- Joins the removable chest front of a service robot to its metal frame, high in the chest. A second rib lower down shares the work.
- Datum: front face of a flat cross plate on the frame, at the robot's centreline.
- Cross plate: 3 mm thick and 30 high, with 4.5 mm holes at 50 mm each side of the centreline, at mid-height. M4 × 10 screws come through it from behind.
- Chest wall: 4 mm ABS. Its inner face lies 68 mm ahead of the datum in the middle and about 59 mm ahead at 105 mm to either side. The rib is bonded to it.
- Load: half of a shell of about 1.2 kg.
- The front comes off for service, so the threads must last.
- Ten a year.

The rib has to bridge from a flat plate to a curved wall, and it must bond to ABS, so it is ABS as well. It is a flat shape milled from 15 mm slab held down by tape.

The rear edge is straight and seats on the cross plate. The front edge follows the wall's inside with 0.15 mm left for glue. At 210 mm wide and 15 mm thick it offers over 3,000 mm² of bond for a load of about 6 N, so peeling is unlikely.

Screws cut straight into ABS would wear out with repeated service. Two holes in the rear edge, 5 mm across, take heat-set M4 brass inserts 8 mm long. The screws reach 7 mm into them. The holes lie at mid-thickness, which leaves 5 mm of plastic above and below. They run 3 mm deeper than the insert, to take displaced plastic.

CAD program (CadQuery, mm):

```python
"""Upper chest rib. The robot faces -y, and x = 0 is its centreline.

The cross plate's front face, the datum, lies at y = -68.04; z = 0 is the rib's underside.
"""

import math
import cadquery as cq

WALL = 4
GLUE = 0.15
BODY_Y = 15
CHEST_ROWS = [
    (177, -113, 146, 3.3, BODY_Y, 700), (177, -113, 146, 3.3, BODY_Y, 860), (177, -118, 146, 3.3, BODY_Y, 905), (177, -134, 146, 3.3, BODY_Y, 950),
    (177, -140, 146, 3.3, BODY_Y, 990), (177, -140, 146, 3.3, BODY_Y, 1030), (176, -132, 144, 3.5, BODY_Y, 1078), (171, -117, 137, 3.8, BODY_Y, 1113),
    (165, -102, 128, 3.8, BODY_Y, 1131), (149, -72, 108, 3.6, BODY_Y, 1153), (118, -41, 76, 3.2, BODY_Y, 1171), (72, -10, 44, 2.8, BODY_Y, 1179),
    (30, 3, 28, 2.4, BODY_Y, 1180)]
RIB, RIB_Z, RIB_X, RIB_SCREW_X = 15, (770, 1002), 105, (50, 80)  # ribs and their screws, front and back
SHEET = 3.04
POST = 30
POST_Y = (-50, 70)
POST_FACES = (POST_Y[0] - POST / 2, POST_Y[1] + POST / 2)
INSERT = {3: (4, 6), 4: (5, 8)}  # heat-set inserts: hole and length
FAR = 2000


def blend(rows, step):
    """Rows at even steps, on curves that pass through the given ones and never overshoot them."""
    flat = [(*r[:5], *(r[5] if isinstance(r[5], tuple) else (r[5], r[5]))) for r in rows]
    runs = [(math.hypot(b[1] - a[1], b[5] - a[5]) * 2 + math.hypot(b[0] - a[0], b[6] - a[6])) / 3 for a, b in zip(flat, flat[1:])]
    rates = [[(v - u) / h for u, v in zip(a, b)] for a, b, h in zip(flat, flat[1:], runs)]
    mean = lambda p, q, h, k: math.copysign(min(abs(p * k + q * h) / (h + k), 3 * abs(p), 3 * abs(q)), p) if p * q > 0 else 0
    slopes = [rates[0], *([mean(p, q, h, k) for p, q in zip(a, b)] for a, b, h, k in zip(rates, rates[1:], runs, runs[1:])), rates[-1]]
    out, count = [], round(sum(runs) / step)
    for i in range(count + 1):
        s, k = i * sum(runs) / count, 0
        while k < len(runs) - 1 and s > runs[k]:
            s, k = s - runs[k], k + 1
        t, h = s / runs[k], runs[k]
        out.append([(1 + 2 * t) * (1 - t) ** 2 * a + t * (1 - t) ** 2 * h * p + t * t * (3 - 2 * t) * b + t * t * (t - 1) * h * q
                    for a, b, p, q in zip(flat[k], flat[k + 1], slopes[k], slopes[k + 1])])
    return out


def ring(row, count):
    """Points round one row, from the middle of the back."""
    half, front, back, fullness, widest, z_front, z_back = row
    points = []
    for k in range(count):
        s, c = math.sin(2 * math.pi * k / count), math.cos(2 * math.pi * k / count)
        r = (abs(s) ** fullness + abs(c) ** fullness) ** (-1 / fullness)
        y = widest + c * r * (back - widest if c > 0 else widest - front)
        points.append(cq.Vector(half * s * r, y, z_back + (z_front - z_back) * ((back - y) / (back - front)) ** 2))
    return points


def lofted(rows, depth, step, count):
    """The solid inside the rows, or the room that lies depth under its surface."""
    grid = [ring(row, count) for row in blend(rows, step)]
    last = len(grid) - 1
    inward = lambda i, k: (grid[i][(k + 1) % count] - grid[i][k - 1]).cross(grid[min(i + 1, last)][k] - grid[max(i - 1, 0)][k]).normalized()
    grid = [[p + inward(i, k) * depth for k, p in enumerate(points)] for i, points in enumerate(grid)]
    for i in (0, last):
        level = sum(p.z for p in grid[i]) / count
        grid[i] = [cq.Vector(p.x, p.y, level) for p in grid[i]]
    return cq.Solid.makeLoft([
        cq.Wire.assembleEdges([cq.Edge.makeSpline(points, periodic=True, parameters=list(range(count + 1)))])
        for points in grid])


def chest_skin(depth=0.0):
    return lofted(CHEST_ROWS, depth, 12, 48)


def level_of(skin, depth, z):
    """The outline at that height and that depth under the skin, as points on z = 0."""
    level = cq.Face.makePlane(FAR, FAR, cq.Vector(0, 0, z), cq.Vector(0, 0, 1))
    rim = level.intersect(skin(depth)).Faces()[0].outerWire()
    return [(p.x, p.y) for p in (rim.positionAt(k / 96) for k in range(96))]


def insert_hole(at, size):
    """A blind hole towards the front, with the drill's point."""
    diameter, length = INSERT[size]
    depth = length + 3
    return (
        cq.Workplane("XY", origin=at)
        .polyline([(0, 0), (diameter / 2, 0), (diameter / 2, -depth), (0, -depth - 0.3 * diameter)])
        .close()
        .revolve(360, (0, 0), (0, 1))
    )


FRONT_SEAT = POST_FACES[0] - SHEET
z = RIB_Z[1]
half = RIB_X
y = FRONT_SEAT
screw_x = RIB_SCREW_X[0]

# from the plane y out to the inside of the wall
block = cq.Workplane("XY").moveTo(0, y - 100).rect(2 * half, 200).extrude(RIB).edges("|Z").fillet(3)
rib = (
    cq.Workplane("XY")
    .spline(level_of(chest_skin, WALL + GLUE, z), periodic=True, makeWire=True)
    .extrude(RIB)
    .intersect(block)
)
for side in (1, -1):
    rib = rib.cut(insert_hole((side * screw_x, y, RIB / 2), 4))

result = rib
```
